- Closes one motor pod of a toy quadcopter from below and is also its leg.
- Datum: rotor axis at seam height, x outward, z up, mm. The ground is at z = -32.
- Mates with the pod's flat underside at z = -4. Screw bosses with 1.1 mm pilots are at (-7.2, 0) and (7, ±7.4); 1.7 mm holes right through the pod's 0.9 mm floor are at (3, ±7.4).
- Must enclose: a bearing tower 6.1 across at x = 0, down to z = -13.8, with its shaft to -17; a motor 7 across at x = 11.1, down to -20.7, in a 9.3 mm sleeve that ends at -12.5; a plug between them and its leads, down to -23.7.
- The motor must not slide out of its sleeve, and it needs air.
- A rubber pad 1.7 high, with a 2.5 mm stem, goes under the leg at x = 22.3. Its head needs a 1.2 mm floor to hold behind.
- Load: 13 N on the foot. Keep 6 mm off the ground elsewhere.
- 400,000 a year.

Motor, shaft and leads need a deep cup, and the foot needs a leg outside it. One moulding does both jobs. I use polypropylene, since a leg that is knocked sideways should give and not snap.

The cup has 0.8 mm walls and tapers below z = -19.2 to its floor at -25.2, which leaves 6.8 mm to the ground. A small rib inside stops 0.15 mm under the motor, so the motor can't creep out. Two slots in the floor let air in.

The leg is a hollow cone that opens upward, so it cores with the cup in one pull. At its foot it is 5.4 mm across with about 11.6 mm² of wall, and 13 N straight down is only 1.1 MPa. Sideways knocks matter more, so a rib ties leg to cup down to z = -15. The leg's floor is 1.2 mm thick, with a 2.5 mm hole for the pad.

A 0.9 mm flange reaches the three screws, and two pegs find the pod's holes first.

The model, in FreeCAD:

```python
"""Pod cover."""

import math
import FreeCAD as App
import Part
from FreeCAD import Vector

SEAM = 32  # over the floor
WALL = 0.9
DRAFT = math.tan(math.radians(1))
SEAM_GAP = 0.15
LEAD_IN = 0.3  # chamfer on the pegs' tips
CLEAR_D = 1.7
ARM_DEPTH = 4
PEG_D = 1.5
MODULE = 0.3
PINION_TEETH = 11
GEAR_TEETH = 63
MOTOR_X = MODULE * (PINION_TEETH + GEAR_TEETH) / 2
MOTOR_L = 20
MOTOR_FACE = -0.7
CARRIER_SCREWS = [(-7.2, 0), (7, 7.4), (7, -7.4)]
COVER_PEGS = [(3, y) for _, y in CARRIER_SCREWS[1:]]
CUP_HALF, CUP_INNER_END, CUP_KNEE, CUP_BOTTOM, COVER_WALL = 5.8, -5, -19.2, -25.2, 0.8
FOOT_X = 22.3
FOOT_D = 5.4
PAD_H = 1.7
PAD_STEM_D = 2.5


def outline(x0, x1, y0, y1, r=0, z=0, inset=0):
    """A closed oblong wire with corners of radius r, at height z, moved inward by inset."""
    x0, x1, y0, y1 = x0 + inset, x1 - inset, y0 + inset, y1 - inset
    if not r:
        return Part.makePolygon([Vector(x, y, z) for x, y in ((x0, y1), (x0, y0), (x1, y0), (x1, y1), (x0, y1))])
    r -= inset
    m = r * (1 - math.sqrt(0.5))
    bends = [
        ((x0, y0 + r), (x0 + m, y0 + m), (x0 + r, y0)),
        ((x1 - r, y0), (x1 - m, y0 + m), (x1, y0 + r)),
        ((x1, y1 - r), (x1 - m, y1 - m), (x1 - r, y1)),
        ((x0 + r, y1), (x0 + m, y1 - m), (x0, y1 - r)),
    ]
    bends = [[Vector(x, y, z) for x, y in bend] for bend in bends]
    edges = []
    for k, (start, middle, end) in enumerate(bends):
        edges.append(Part.LineSegment(bends[k - 1][2], start).toShape())
        edges.append(Part.Arc(start, middle, end).toShape())
    return Part.Wire(edges)


def slot(start, end, d, z, height):
    """A round-ended bar, d wide, between two centres, upward from z."""
    start, end = Vector(start[0], start[1], z), Vector(end[0], end[1], z)
    along = (end - start).normalize() * (d / 2)
    side = Vector(-along.y, along.x, 0)
    edges = [
        Part.LineSegment(start - side, end - side).toShape(),
        Part.Arc(end - side, end + along, end + side).toShape(),
        Part.LineSegment(end + side, start + side).toShape(),
        Part.Arc(start + side, start - along, start - side).toShape(),
    ]
    return Part.Face(Part.Wire(edges)).extrude(Vector(0, 0, height))


def pin(at, d, z0, z1):
    return Part.makeCylinder(d / 2, z1 - z0, Vector(at[0], at[1], z0))


def peg(at, d, tip, root):
    """A post with a lead-in at its tip, that grows by its draft down to its root."""
    neck = tip - LEAD_IN
    down = Vector(0, 0, -1)
    lead_in = Part.makeCone(d / 2 - LEAD_IN, d / 2, LEAD_IN, Vector(at[0], at[1], tip), down)
    post = Part.makeCone(d / 2, d / 2 + DRAFT * (neck - root), neck - root, Vector(at[0], at[1], neck), down)
    return lead_in.fuse(post)


def rib(x0, x1, y0, y1, tip, root):
    """A drafted rib or pad, of these sizes at its tip."""
    grow = 0.7 * DRAFT * abs(root - tip)
    return Part.makeLoft([outline(x0, x1, y0, y1, z=tip), outline(x0, x1, y0, y1, z=root, inset=-grow)], True, True)


def cup_plan(inner_end=CUP_INNER_END):
    return inner_end, MOTOR_X + CUP_HALF, -CUP_HALF, CUP_HALF, CUP_HALF - 0.25


def ears(radius):
    """The three lugs that take the cover's screws."""
    roots = ((0, 0), (MOTOR_X - 1, 1), (MOTOR_X - 1, -1))
    return [slot(at, root, 2 * radius, -ARM_DEPTH - WALL, WALL) for at, root in zip(CARRIER_SCREWS, roots)]


def cover_bodies(wall=0):
    """The cup round motor and shaft, and the leg; with a wall, the rooms inside them."""
    top = -ARM_DEPTH + (0.5 if wall else 0)
    cup = Part.makeLoft([
        outline(*cup_plan(), z=top, inset=wall),
        outline(*cup_plan(), z=CUP_KNEE + 0.6 * wall, inset=wall + 0.3),
        outline(*cup_plan(4.6 - 0.3 * wall), z=CUP_BOTTOM + wall, inset=wall + 0.6),
    ], True, True)
    leg = Part.makeLoft([
        Part.Wire([Part.Circle(Vector(x, 0, z), Vector(0, 0, 1), r - wall).toShape()])
        for x, r, z in ((FOOT_X - 0.4, 3.7, top), (FOOT_X, FOOT_D / 2, PAD_H - SEAM + 1.5 * wall))
    ], True, True)
    return [cup, leg]


cup, leg = cover_bodies()
plates = ears(2)
plates.append(Part.makeBox(7, 5, WALL, Vector(FOOT_X - 8, -2.5, -ARM_DEPTH - WALL)))
for at, screw_at in zip(COVER_PEGS, CARRIER_SCREWS[1:]):
    plates.append(slot(at, screw_at, 3.8, -ARM_DEPTH - WALL, WALL))
pegs = [peg(at, PEG_D, 1.3 - ARM_DEPTH, -ARM_DEPTH) for at in COVER_PEGS]
web = rib(MOTOR_X + 4, FOOT_X - 1, -0.4, 0.4, -15, -ARM_DEPTH - 0.5)
cover = cup.multiFuse([leg] + plates + pegs + [web]).removeSplitter()

for room in cover_bodies(COVER_WALL):
    cover = cover.cut(room)
cover = cover.fuse(rib(MOTOR_X + 2.8, MOTOR_X + CUP_HALF - 1, -0.45, 0.45, MOTOR_FACE - MOTOR_L - SEAM_GAP, CUP_BOTTOM + 0.4))  # keeps the motor in its sleeve
cover = cover.removeSplitter()

holes = [pin(at, CLEAR_D, -6, 0) for at in CARRIER_SCREWS]
holes.append(pin((FOOT_X, 0), PAD_STEM_D, -SEAM, 4 - SEAM))
for x in (MOTOR_X - 0.8, MOTOR_X + 1.6):  # air for the motor
    holes.append(slot((x, -1.6), (x, 1.6), 1.2, CUP_BOTTOM, 1.5))
for hole in holes:
    cover = cover.cut(hole)

result = cover.removeSplitter()
Part.show(result)
```
